Where a robot's cables pass from one link to the next, along the joint's axis, they would rub on the edges of two cast holes that turn against each other. This part lines the passage. Heights are from the arm's face.

- It sits in the arm, in a 46 mm bore that opens into the cable channel 5.5 to 6.5 mm behind the face.
- The facing link starts 2.5 mm away at one joint and 3 mm at the other. It has a 49 mm hole whose far edge lies 6.2 to 6.5 mm from the arm's face.
- The links turn up to 150° either way, at up to 650°/s, and must not touch the part.
- A greased, braided bundle 13 mm across twists and bends inside it.
- At one joint the part hangs downwards. It must not be able to drop out, even if its hold slackens.
- Two per robot, 2,000 a year.

The cables should meet only smooth plastic, on both sides of the gap. The sleeve therefore runs from 7 mm behind the arm's face, past the bore's inner edge, to 8 mm outside it, which is at least 1.5 mm past the facing hole's far edge. It is one closed ring, with no joint to catch the braid.

The bore is 42 mm, and both its ends are rounded to 1.5 mm, nearly the whole 2 mm wall. Outside, the 46 mm skirt turns in the 49 mm hole with 1.5 mm all round.

The plug is 0.1 mm over its bore and is pressed in, with a smaller lead at its end. Acetal creeps, so the press fit isn't trusted alone. A collar 52 mm across and 1.5 mm thick stops against the arm and is too wide for the 49 mm hole. A slack sleeve can move 1.5 mm at most and stays in its bore.

Acetal slides well and turns cleanly from tube. Tumbling takes off the last burrs.

The part in FreeCAD (millimetres):

```python
"""Guard sleeve."""

import FreeCAD as App
import Part
from FreeCAD import Vector

GUARD_D = 46
GUARD_BORE = 42
GUARD_COLLAR = (52, 1.5)
GUARD_SEAT = 7
GUARD_SKIRT = 8
GUARD_PRESS = 0.1
GUARD_LIP = 1.5


def turned(*profile):
    """A body of revolution about z, from (diameter, height) corners."""
    points = [Vector(d / 2, 0, z) for d, z in profile]
    face = Part.Face(Part.makePolygon(points + points[:1]))
    return face.revolve(Vector(0, 0, 0), Vector(0, 0, 1), 360)


GUARD_PLUG = [(GUARD_D - 0.4, -GUARD_SEAT), (GUARD_D + GUARD_PRESS, 1 - GUARD_SEAT), (GUARD_D + GUARD_PRESS, 0), (GUARD_COLLAR[0], 0)]
GUARD_OUTSIDE = [GUARD_COLLAR, (GUARD_D, GUARD_COLLAR[1]), (GUARD_D, GUARD_SKIRT)]

sleeve = turned(*GUARD_PLUG, *GUARD_OUTSIDE, (GUARD_BORE, GUARD_SKIRT), (GUARD_BORE, -GUARD_SEAT))
bore_edges = [e for e in sleeve.Edges
              if isinstance(e.Curve, Part.Circle) and abs(e.Curve.Radius - GUARD_BORE / 2) < 1e-4]
sleeve = sleeve.makeFillet(GUARD_LIP, bore_edges)

result = sleeve
Part.show(result)
```
